Between a robot finger and its palm sits a link that lets the finger bend and spread. Datum: the bending axis, X; Y to the back of the hand, Z to the fingertip.

- Two drives, each with a barrel 13 mm across and 13 long. One lies on X at z = 0, tail down; the other on Y at z = 14.5, tail up. They slide in along Z.
- Each output, at -X and -Y, has flats 4.04 apart, 5.4 long and 1.4 deep. An M2 screw in its end, with a wafer head 8 × 0.5, clamps the link on the output's shoulder. Each far end has a 4 mm stub in a bush 7 × 1.5.
- Bending -10 to 90°, with a stop at -13° against the lower drive's flat back, y = 6.5. Spread ±20°, with stops at ±23° against the finger's back, whose end face lies 6.8 above the spread axis.
- Three 0.6 mm cores, with their plug, pass between the drives. A slit silicone sleeve, 1.5 mm inside and 2.5 outside, keeps them off the metal.
- Torque 0.7 N m, 1.2 in a knock.
- The next finger is 19 mm away. 1,200 a year.

The two barrels leave 14.5 − 13 = 1.5 mm between them. I use 1.1 mm for a web and keep 0.2 mm of air on each side. The link is then two forks back to back on that web, milled from 7075-T6. The side walls run 2.7 mm past the web and stiffen it.

The cheeks are 1.95 mm thick. A 1.2 N m knock presses the flats with up to about 180 MPa, which this alloy bears. All four seats are open slots, so both drives slide in along Z.

The stops are part of the shape and need no extra pieces. A hood 1.2 mm thick behind the knuckle reaches down to z = -3.2 and lands on the lower drive at -13°. The rear cheek is gabled at 23° to each side, so the finger's back lands flat on either slope.

A 2.5 mm hole in the web carries the cores in their sleeve, and a slot beside it lets their plug through.

The part in FreeCAD (millimetres):

```python
"""Knuckle cross."""

import math
import FreeCAD as App
import Part
from FreeCAD import Vector

BARREL_R = 6.5
HALF = 6.5
GAP = 0.15  # between barrel and cheek
CHEEK_IN, CHEEK_OUT, CHEEK_R = HALF + GAP, 8.6, 6.2
CROSS = 14.5
BACK_FROM = 6.8
KNUCKLE_RANGE = (-10, 90)
SPREAD_RANGE = 20
PAST = 3
WEB, CROSS_SIDE, CROSS_R = (6.7, 7.8), 12, 2.5  # the knuckle cross: faces of its web, top of its front cheek's shoulders (the side walls end 1.5 lower), and its corners
HOOD, GABLE_R = 7.4, 12  # its two stops: the inside of the hood behind the knuckle, and the ridge of its rear cheek
CROSS_WAY, PLUG_WAY = (5.1, 5.1), 4  # where the lead passes the web, and the length of the slot for its plug, between the centres of its round ends
IDLE_BUSH = (4, 7, 1.5)
RETAIN = 0.02
LEAD_WAY = 1.8
SLEEVE_D = 2.5
KEY = 4
KEY_L = 7
KEY_R = 0.8
KEY_HEAD, HEAD_T = 8, 0.5  # the wafer-head screw in each output: its head's diameter and thickness
LEAD_IN = 0.3
HERE = App.Placement()
PLANES = {"X": App.Rotation(Vector(1, 1, 1), 120), "Y": App.Rotation(Vector(1, 0, 0), 90), "Z": App.Rotation()}
WAYS = {"X": Vector(1, 0, 0), "Y": Vector(0, 1, 0), "Z": Vector(0, 0, 1)}


def outline(*corners):
    """A face through corners (u, v), or (u, v, radius) where the corner is rounded."""
    spots, bends = [Vector(c[0], c[1], 0) for c in corners], []
    for k, corner in enumerate(corners):
        at = spots[k]
        a, b = (spots[k - 1] - at).normalize(), (spots[(k + 1) % len(spots)] - at).normalize()
        half, r = math.acos(max(-1, min(1, a.dot(b)))) / 2, corner[2] if len(corner) > 2 else 0
        if r:
            middle = at + (a + b).normalize() * (r / math.sin(half) - r)
            bends.append((at + a * (r / math.tan(half)), middle, at + b * (r / math.tan(half))))
        else:
            bends.append((at,))
    edges = []
    for bend, following in zip(bends, bends[1:] + bends[:1]):
        if len(bend) > 1:
            edges.append(Part.Arc(*bend).toShape())
        if (bend[-1] - following[0]).Length > 1e-6:
            edges.append(Part.LineSegment(bend[-1], following[0]).toShape())
    return Part.Face(Part.Wire(edges))


def panel(u0, v0, u1, v1, r=0):
    return outline((u0, v0, r), (u1, v0, r), (u1, v1, r), (u0, v1, r))


def slot(width, a, b):
    a, b = Vector(a[0], a[1], 0), Vector(b[0], b[1], 0)
    along = (b - a).normalize() * (width / 2)
    across = Vector(-along.y, along.x, 0)
    sides = [
        Part.LineSegment(a - across, b - across),
        Part.Arc(b - across, b + along, b + across),
        Part.LineSegment(b + across, a + across),
        Part.Arc(a + across, a - along, a - across),
    ]
    return Part.Face(Part.Wire([s.toShape() for s in sides]))


def prism(face, axis, start, end):
    """Extrudes a face along an axis. Its u, v are y, z for X; x, z for Y; x, y for Z."""
    placed = App.Placement(WAYS[axis] * start, PLANES[axis])
    return face.transformed(placed.toMatrix()).extrude(WAYS[axis] * (end - start))


def key_seat(at=HERE):
    """The drive cheek's hole, tight on the key's flats. It is a slot that widens toward its mouth; there the screw's head centres the key."""
    side = [(KEY / 2, -KEY_L / 2, KEY_R), (KEY / 2, KEY_L / 2 - KEY_R), (KEY / 2 + 2 * LEAD_IN, 9)]
    corners = [(sign * u, v, *r) for sign in (1, -1) for u, v, *r in side[::sign]]
    key = prism(outline(*corners), "X", -CHEEK_OUT, -CHEEK_IN)
    head = Part.makeCylinder((KEY_HEAD + 0.1) / 2, HEAD_T + 1, Vector(-CHEEK_OUT - 1, 0, 0), WAYS["X"])
    return [s.transformed(at.toMatrix()) for s in (head, key)]


def idler_seat(at=HERE):
    """The idler cheek's seat for its bush: through, with a slot for the stub."""
    r = (IDLE_BUSH[1] + RETAIN) / 2
    bore = Part.makeCylinder(r, CHEEK_OUT - CHEEK_IN, Vector(CHEEK_IN, 0, 0), WAYS["X"])
    flare = Part.makeCone(r, r + LEAD_IN, LEAD_IN, Vector(CHEEK_OUT - LEAD_IN, 0, 0), WAYS["X"])
    stub = prism(slot(IDLE_BUSH[0] + 0.2, (0, 0), (0, 9)), "X", CHEEK_IN, CHEEK_OUT)
    return [s.transformed(at.toMatrix()) for s in (bore, flare, stub)]


CROSS_FACE = outline((-CHEEK_OUT, -9), (CHEEK_OUT, -9), (CHEEK_OUT, CROSS_SIDE, 0.8), (CHEEK_R, CROSS_SIDE, 1.6), (CHEEK_R, CROSS + CHEEK_R, CHEEK_R),
                     (-CHEEK_R, CROSS + CHEEK_R, CHEEK_R), (-CHEEK_R, CROSS_SIDE, 1.6), (-CHEEK_OUT, CROSS_SIDE, 0.8))
GABLE = [(x, CROSS + (BACK_FROM - abs(x) * math.sin(math.radians(SPREAD_RANGE + PAST))) / math.cos(math.radians(SPREAD_RANGE + PAST)), r)
         for x, r in ((CHEEK_OUT, 0.8), (0, GABLE_R), (-CHEEK_OUT, 0.8))]
HOOD_END = (BARREL_R - HOOD * math.cos(math.radians(PAST - KNUCKLE_RANGE[0]))) / math.sin(math.radians(PAST - KNUCKLE_RANGE[0]))

knuckle = App.Placement(Vector(0, 0, 0), App.Rotation(Vector(1, 0, 0), 180))  # this fork opens downward
spread = App.Placement(Vector(0, 0, CROSS), App.Rotation(Vector(0, 0, 1), 90))  # the spread drive lies sideways in the first phalanx

# Two forks, back to back on a web
cross = prism(outline((-CHEEK_R, -CHEEK_R, CHEEK_R), (1.6, -CHEEK_R, CHEEK_R), (HOOD, HOOD_END), (CHEEK_OUT, HOOD_END, 0.5), (CHEEK_OUT, 30), (-CHEEK_OUT, 30),
                      (-CHEEK_OUT, WEB[0]), (-CHEEK_R, WEB[0], 1.6)), "X", -CHEEK_OUT, CHEEK_OUT)
cross = cross.common(prism(outline((-CHEEK_OUT, -9), (CHEEK_OUT, -9), *GABLE), "Y", -9, 9))
cross = cross.cut(prism(panel(-9, 0, 9, 30).cut(CROSS_FACE), "Y", -9, CHEEK_IN))
cross = cross.common(prism(panel(-CHEEK_OUT, -CHEEK_OUT, CHEEK_OUT, CHEEK_OUT, CROSS_R), "Z", -9, 30))
cross = cross.cut(prism(panel(-CHEEK_IN, -9, CHEEK_IN, WEB[0]), "Y", -9, HOOD))
cross = cross.cut(prism(panel(-CHEEK_IN, CROSS_SIDE - 1.5, CHEEK_IN, 30), "X", -9, 9))
cross = cross.cut(prism(panel(-CHEEK_IN, -CHEEK_IN, CHEEK_IN, CHEEK_IN, 1.6), "Z", WEB[1], 30))
cross = cross.cut(Part.makeCylinder(SLEEVE_D / 2, WEB[1] - WEB[0], Vector(*CROSS_WAY, WEB[1]), Vector(0, 0, -1)))
cross = cross.cut(prism(slot(LEAD_WAY, *((CROSS_WAY[0] - x, CROSS_WAY[1] - 0.3) for x in (0, PLUG_WAY))), "Z", *WEB))
for at in (knuckle, spread):
    for tool in key_seat(at) + idler_seat(at):
        cross = cross.cut(tool)

result = cross.removeSplitter()
Part.show(result)
```
